This is the body of a 24 V, 120 W motor that bolts to a gearhead. Distances run along the shaft from the mounting face.

- Gearhead: 90 mm square, 83 mm register for a 2 mm spigot, four M6 bolts on a 104 mm circle, 1.5 mm O-ring round the spigot.
- In front: rubber collar 23.2 mm across, its back 1 mm ahead of the face. The shaft's 10.9 mm pinion comes through from the rear.
- Behind: lip seal 28 x 7 from 6.5; bearing 32 x 10 from 14; stator 82.1 mm across from 27.5 to 49.5, with a 3 mm dowel on top at 44 and a 1.2 mm wire ring behind it.
- Rear cover at 65, piloted at 82 mm. Its M4 x 60 screws stand at (23, 38.3) mm, right and up as seen from the gearhead, and every 90 degrees, and reach 8.8 from the face.
- Cable outlet on top at 58.4, laid in from the rear, with a rubber bush 8.5 mm across whose 6 mm tongue fills the way in; its cover has two M3 screws 20.6 apart.
- Loads: 319 N across the bearing, 215 N forward, 0.76 N m.
- Up to 120 °C, grease in front; 20,000 a year.

Stator, bearing and seal enter from the rear, so their seats step down forwards: 82 mm for the stator, 32 for the bearing, 28 for the seal, then a 14 mm shaft hole. All three seats can be turned from one side.

At 20,000 a year a die pays, and A380 carries the heat out. The outside is four flat lobes, notched for the M6 bolts, with 0.7 degrees of draft. Pockets core the lobes' corners, where solid metal would be thick, and give the cover screws their way to bosses near the front. The M4 screws engage 7 mm of thread there.

The bearing hub stands on the front wall, braced by eight 2.5 mm ribs against the 319 N. The O-ring groove is 1.2 mm deep, which squeezes the 1.5 mm cord by up to a fifth. The 82 mm bore is 0.1 mm smaller than the stack and is shrunk onto it. The cable hole, 8.5 mm, opens to the rear by a 6 mm slot, so a cable with its plugs on can be laid in.

The part in build123d (millimetres):

```python
"""Housing. z runs along the shaft toward the gearhead, from 0 at the mounting face, so all that lies behind it is negative; y points up, to the cable outlet."""

import functools
import math
from build123d import *

FRAME = 90
FLANGE_T = 7.5
FLANGE_R = 7
BOLT_CIRCLE = 104
BOLT_HOLE = 6.5
SPIGOT_D, SPIGOT_H = 83, 2
GROOVE_W, GROOVE_DEPTH = 1.8, 1.2
RECESS_D, RECESS_DEPTH, CENTRE_BOSS_D = 76.5, 1, 40.5
SHAFT_HOLE = 14
COLLAR_SEAT = 1
HOUSING_L = 65
LOBE_W = 57.5
LOBE_FLANK = 10
LOBE_R = 5
NOTCH_R = 5
OUTER_DRAFT = 0.7
CORE_DRAFT = 1.3
SHORT_DRAFT = 3
STOCK = 0.5  # on the turned faces of the castings
BORE_STOCK = 0.25  # at the mouth of a cored bore
WALL = 3
CAST_R, BOSS_R = 0.8, 0.5  # inside corners of the castings
LEAD_IN = 0.5
EDGE_BREAK = 0.2
FRONT_WALL = 4.5  # behind the flange face
DISH_D, DISH_WALL = 71, 4  # the wall behind the recess
HUB_D, HUB_DRAFT = 38, 2  # the bearing hub, at its end
HUB_RIBS, RIB_T, RIB_Z = 8, 2.5, -18
SEAL_Z = -6.5  # the shoulder in front of the shaft seal
GREASE_ROOM_D = 25  # in front of its lip
BEARING_RELIEF = 0.5  # between seal and bearing
POCKET_W, POCKET_H, POCKET_R = 13.6, 14, 2.5  # core the lobes' corners
POCKET_AT = (19.9, 34.9)
BOSS_D, CORED_HOLE = 8, 2.9  # for the cover's screws
BUSH_HOLE, OUTLET_SLOT = 8.5, 6  # the outlet is open to the rear, so the cable is laid in with its plugs on
RELIEF_W, RELIEF_DEPTH = 1, 0.25  # grooves at the shoulders of fitting seats
M4 = 4
M4_DRILL = 3.3
M3 = 3
COVER_SCREW_L = 60
M4_REACH, M4_TAP_DEPTH, M4_DRILL_DEPTH = 7, 8.2, 9.4
DRILL_POINT = 140
COVER_SCREW_AT = (23, 38.3)  # one in each lobe
COLLAR_D = 23.2
GLUE_GAP = 0.05
COVER_L = 7
COVER_SEAT_DEPTH = 3.2
PILOT_PLAY = 0.04
FRONT_BEARING = (12, 32, 10, 18.4, 19)
BEARING_EDGE = 0.3
BEARING_PLAY = 0.01
SEAL_OD = 28
SEAL_W = 7
STATOR_D = 82
STOP_WIRE = 1.2
STOP_SLOT = 1.3
STOP_PLAY = 0.3
SHEET_T, STATOR_SHEETS = 0.5, 44
STATOR_Z = -27.5  # its front face
DOWEL_D = 3
DOWEL_HOLE = 2.98
DOWEL_Z = -44
BLOCK_SCREW_PITCH = 20.6
CABLE_SETBACK = 6.6  # the cable outlet, from the housing's rear face


def tan(degrees):
    return math.tan(math.radians(degrees))


RECESS_Z = SPIGOT_H - RECESS_DEPTH
FRONT_BEARING_Z = SEAL_Z - SEAL_W - BEARING_RELIEF
SHOULDER_Z = FRONT_BEARING_Z - FRONT_BEARING[2]
HUB_Z = SHOULDER_Z - LEAD_IN
BOSS_Z = COVER_SEAT_DEPTH - COVER_L - HOUSING_L + COVER_SCREW_L - M4_REACH
STACK_L = STATOR_SHEETS * SHEET_T
STATOR_END_Z = STATOR_Z - STACK_L
STOP_Z = STATOR_END_Z - STOP_PLAY - STOP_SLOT  # the rear wall of the ring's groove
UP = (Align.CENTER, Align.CENTER, Align.MIN)
DOWN = (Align.CENTER, Align.CENTER, Align.MAX)


def top_face(z):
    """The housing's drafted top at z: x across, y toward the rear, z outward."""
    return Plane((0, FRAME / 2 - (STOCK - z) * tan(OUTER_DRAFT), z), x_dir=(1, 0, 0), z_dir=(0, 1, -tan(OUTER_DRAFT)))


OUTLET, DOWEL_SEAT = top_face(-HOUSING_L + CABLE_SETBACK), top_face(DOWEL_Z)


def turned(*corners):
    """A solid of revolution about z through (r, z) corners; a third value rounds its corner."""
    with BuildPart() as solid:
        with BuildSketch(Plane.XZ) as section:
            Polygon(*[corner[:2] for corner in corners], align=None)
            for r, z, radius in (corner for corner in corners if len(corner) == 3):
                fillet(section.vertices().sort_by_distance((r, z))[0], radius)
        revolve(axis=Axis.Z)
    return solid.part


def drafted(sketch, start, end, angle):
    """The sketch at z = start, extruded to z = end with its sides leaning in by angle."""
    way = math.copysign(1, end - start)
    solids = []
    for face in sketch.faces():
        prism = Solid.extrude(Pos(0, 0, start) * face, (0, 0, end - start))
        solids.append(prism.draft(prism.faces().filter_by(lambda f: abs(f.normal_at().Z) < 0.01), Plane.XY.offset(start), way * angle))
    return solids


def tapped_hole():
    """An M4 blind hole along -z, with its countersink and the drill's point."""
    major, core = M4 / 2, M4_DRILL / 2
    return turned((0, 0), (major + EDGE_BREAK, 0), (major, -EDGE_BREAK), (major, -M4_TAP_DEPTH), (core, -M4_TAP_DEPTH), (core, -M4_DRILL_DEPTH), (0, -M4_DRILL_DEPTH - core / tan(DRILL_POINT / 2)))


def lobed_outline(inset=0):
    """The body's section: four flat lobes, with a notch for each mounting bolt."""
    with BuildSketch() as outline:
        with PolarLocations(0, 4):
            Trapezoid(LOBE_W + FRAME * tan(LOBE_FLANK), FRAME / 2, 90 - LOBE_FLANK, align=(Align.CENTER, Align.MIN))
        fillet(outline.vertices().filter_by(lambda v: abs(abs(v.X) - abs(v.Y)) < 0.01), NOTCH_R)
        fillet(outline.vertices().filter_by(lambda v: max(abs(v.X), abs(v.Y)) > FRAME / 2 - 0.01), LOBE_R)
        if inset:
            offset(amount=-inset)
    return outline.sketch


@functools.cache
def housing_room():
    """The room in the housing as cast: round the bearing hub with its ribs, out into the pockets with their bosses, and inside the hub."""
    end_z, step_z, dish_z, lip_z = -HOUSING_L - STOCK, FRONT_BEARING_Z - STOCK, RECESS_Z - DISH_WALL, SPIGOT_H - WALL
    bore, grease, seal, bearing = (d / 2 - BORE_STOCK for d in (STATOR_D, GREASE_ROOM_D, SEAL_OD, FRONT_BEARING[1]))
    hub, dish = HUB_D / 2, DISH_D / 2
    round_room = turned(
        (0, end_z), (bore, end_z), (bore - (-FRONT_WALL - end_z) * tan(CORE_DRAFT), -FRONT_WALL), (dish + WALL / 2, -FRONT_WALL, WALL), (dish - WALL / 2, dish_z, WALL),
        (hub + (dish_z - HUB_Z) * tan(HUB_DRAFT), dish_z, 2 * CAST_R), (hub, HUB_Z, BOSS_R), (bearing, HUB_Z), (bearing - STOCK, step_z, CAST_R), (seal, step_z),
        (seal - STOCK, SEAL_Z - STOCK, STOCK), (grease, SEAL_Z - STOCK), (grease - STOCK, lip_z, CAST_R), (0, lip_z))
    with BuildSketch() as pockets:
        with PolarLocations(0, 4), Locations((0, POCKET_AT[1])), GridLocations(2 * POCKET_AT[0], 0, 2, 1):
            RectangleRounded(POCKET_W, POCKET_H, POCKET_R)
    with BuildSketch() as spokes:
        with PolarLocations(hub - STOCK, HUB_RIBS):
            Rectangle(FRAME / 2 - hub, RIB_T, align=(Align.MIN, Align.CENTER))
    with BuildPart() as ribs:
        add(drafted(spokes.sketch, RIB_Z, 0, -SHORT_DRAFT))
        fillet(ribs.edges().group_by(Axis.Z)[0].filter_by(lambda e: e.length > 2 * RIB_T), CAST_R)
    with BuildSketch() as bosses:
        with PolarLocations(0, 4), Locations(COVER_SCREW_AT):
            Circle(BOSS_D / 2)
    with BuildPart() as room:
        add(round_room)
        add(drafted(pockets.sketch, end_z, -FRONT_WALL, CORE_DRAFT))
        fillet(room.faces().filter_by(Plane.XY).sort_by(lambda f: abs(f.center().Z + FRONT_WALL))[0].outer_wire().edges(), 2 * STOCK)
        add(ribs.part, mode=Mode.SUBTRACT)
        fillet(room.edges(Select.NEW), BOSS_R)
        add(drafted(bosses.sketch, BOSS_Z, 0, -SHORT_DRAFT), mode=Mode.SUBTRACT)
        fillet(room.edges(Select.NEW), BOSS_R)
        with PolarLocations(0, 4), Locations((*COVER_SCREW_AT, BOSS_Z)):
            Cone(CORED_HOLE / 2, CORED_HOLE / 2 - M4_TAP_DEPTH * tan(SHORT_DRAFT), M4_TAP_DEPTH, align=UP)
            Cone(M4 / 2 + EDGE_BREAK, EDGE_BREAK, M4 / 2, align=UP)  # the screw's lead-in
    return room.part


@functools.cache
def housing_casting():
    outline, room = lobed_outline(), housing_room()
    front, spigot, recess, boss, hole = SPIGOT_H + STOCK, SPIGOT_D / 2, RECESS_D / 2, CENTRE_BOSS_D / 2, SHAFT_HOLE / 2 - BORE_STOCK
    face = turned((0, 0), (spigot + STOCK, 0), (spigot + BORE_STOCK, front), (recess, front), (recess - EDGE_BREAK, RECESS_Z, BOSS_R), (boss + EDGE_BREAK, RECESS_Z, BOSS_R), (boss, front), (0, front))
    with BuildSketch() as flange:
        RectangleRounded(FRAME, FRAME, FLANGE_R)
    with BuildPart() as casting:
        add(drafted(outline, STOCK, -HOUSING_L - STOCK, OUTER_DRAFT))
        with Locations((0, 0, -FLANGE_T)):
            Cylinder(FRAME, FLANGE_T + STOCK, align=UP)
        fillet(casting.edges(Select.NEW).group_by(Axis.Z)[0], BOSS_R)  # blends the body into the flange, clear of an M6 washer
        add(drafted(flange.sketch, STOCK, -HOUSING_L - STOCK, OUTER_DRAFT), mode=Mode.INTERSECT)
        add(face)
        add(room, mode=Mode.SUBTRACT)
        with Locations((0, 0, front)):
            Cone(hole - STOCK, hole, WALL + STOCK, align=DOWN, mode=Mode.SUBTRACT)
    return casting.part


spigot, bore, hole, collar = (SPIGOT_D - PILOT_PLAY / 2) / 2, STATOR_D / 2, SHAFT_HOLE / 2, COLLAR_D / 2 + GLUE_GAP
seal, bearing, groove = SEAL_OD / 2, (FRONT_BEARING[1] + BEARING_PLAY) / 2, SPIGOT_D / 2 + GROOVE_W
gearhead_face = [
    (hole, SPIGOT_H - COLLAR_SEAT), (collar, SPIGOT_H - COLLAR_SEAT), (collar, SPIGOT_H), (spigot - EDGE_BREAK, SPIGOT_H), (spigot, SPIGOT_H - EDGE_BREAK),
    (spigot, -GROOVE_DEPTH), (groove, -GROOVE_DEPTH), (groove, 0), (FRAME, 0)]
stator_seat = [
    (FRAME, -HOUSING_L), (bore + LEAD_IN, -HOUSING_L), (bore, LEAD_IN - HOUSING_L),
    (bore, STOP_Z), (bore + STOP_WIRE / 2, STOP_Z), (bore + STOP_WIRE / 2, STOP_Z + STOP_SLOT), (bore, STOP_Z + STOP_SLOT),
    (bore, STATOR_Z - RELIEF_W), (bore + RELIEF_DEPTH, STATOR_Z - RELIEF_W), (bore + RELIEF_DEPTH, STATOR_Z), (bearing + LEAD_IN, STATOR_Z)]
hub_seats = [
    (bearing + LEAD_IN, HUB_Z), (bearing, SHOULDER_Z), (bearing, FRONT_BEARING_Z), (seal + LEAD_IN / 2, FRONT_BEARING_Z), (seal, FRONT_BEARING_Z + LEAD_IN), (seal, SEAL_Z), (hole, SEAL_Z)]
casting, finished, screw_hole = housing_casting(), turned(*gearhead_face, *stator_seat, *hub_seats), tapped_hole()
with BuildPart() as housing:
    add(casting)
    add(finished, mode=Mode.INTERSECT)
    with PolarLocations(BOLT_CIRCLE / 2, 4, 45):
        Hole(BOLT_HOLE / 2, FLANGE_T + STOCK)
    with PolarLocations(0, 4), Locations(Location((*COVER_SCREW_AT, BOSS_Z), (180, 0, 0))):
        add(screw_hole, mode=Mode.SUBTRACT)
    with Locations(OUTLET):
        Hole(BUSH_HOLE / 2, 3 * WALL)
        Box(OUTLET_SLOT, 2 * CABLE_SETBACK, 3 * WALL, align=(Align.CENTER, Align.MIN, Align.CENTER), mode=Mode.SUBTRACT)
        with GridLocations(BLOCK_SCREW_PITCH, 0, 2, 1):
            Hole(M3 / 2, 3 * WALL)
    with Locations(DOWEL_SEAT):
        CounterSinkHole(DOWEL_HOLE / 2, DOWEL_D / 2 + BEARING_EDGE, 3 * WALL, 90)

result = housing.part
```
